A track tensioner pushes its idler forward with a coil spring round an M16 rod. I need the piece between the spring's front end and the nut on the rod.

The spring is 73 mm outside and 47 mm inside, and 122 mm long as fitted between your piece and a fixed 8 mm web. It presses with 5.1 kN as fitted and 8.3 kN when the idler has been knocked back 12 mm. The idler must stop there, before the coils touch, and your piece is to be the stop, against the web. The spring must not bow sideways. The nut is 24 mm across its flats. Mud gets in. We use 300 a year.

One turned piece can be seat, guide and stop. A flange 73 mm across and 6 mm thick takes the spring's end. A 45 mm nose runs down inside the coils with 1 mm of room all round, so the spring cannot bow.

The nose is 110 mm long: 122 less the 12 mm of travel. It meets the web just as the idler has used its recoil, and any harder blow goes through steel. Round its 17.5 mm bore it has 1,350 mm², so each further 10 kN adds only 7 MPa.

The spring bears on a mean diameter of 60 mm, 7.5 mm outside the nose. At 8.3 kN that bends the flange to about 73 MPa, which mild steel S235 carries. The bore goes right through, 116 mm, and clears the rod. Zinc plating keeps the rust off.

The part in build123d (millimetres):

```python
"""Spring seat. Its nose guides the spring, and meets the web before the coils touch."""

from build123d import *

CLEAR = {3: 3.4, 4: 4.5, 5: 5.5, 6: 6.6, 8: 9, 10: 11, 12: 13.5, 16: 17.5}  # clearance holes
RECOIL = 12
SPRING_WIRE = 13
SPRING_D = 73
SPRING_L = 122
SEAT_T = 6


def outline(*points):
    """A polygon; a third number rounds that corner."""
    with BuildSketch() as flat:
        Polygon(*[p[:2] for p in points], align=None)
        for x, y, r in (p for p in points if len(p) > 2):
            fillet(flat.vertices().sort_by_distance((x, y, 0))[0], r)
    return flat.sketch


def turned(*points):
    """The section of a round piece, from (diameter, z); a third number chamfers that corner."""
    spots, corners = [Vector(p[0] / 2, p[1]) for p in points], []
    for k, (p, here) in enumerate(zip(points, spots)):
        ends = (spots[k - 1], spots[(k + 1) % len(spots)])
        corners += [here + (end - here).normalized() * p[2] for end in ends] if len(p) > 2 else [here]
    return Plane.XZ * outline(*[(c.X, c.Y) for c in corners])


nose, tip = SPRING_D - 2 * SPRING_WIRE - 2, RECOIL - SPRING_L
with BuildPart() as seat:
    revolve(turned((CLEAR[16], tip), (nose, tip, 1), (nose, 0), (SPRING_D, 0), (SPRING_D, SEAT_T, 1), (CLEAR[16], SEAT_T)), Axis.Z)

result = seat.part
```
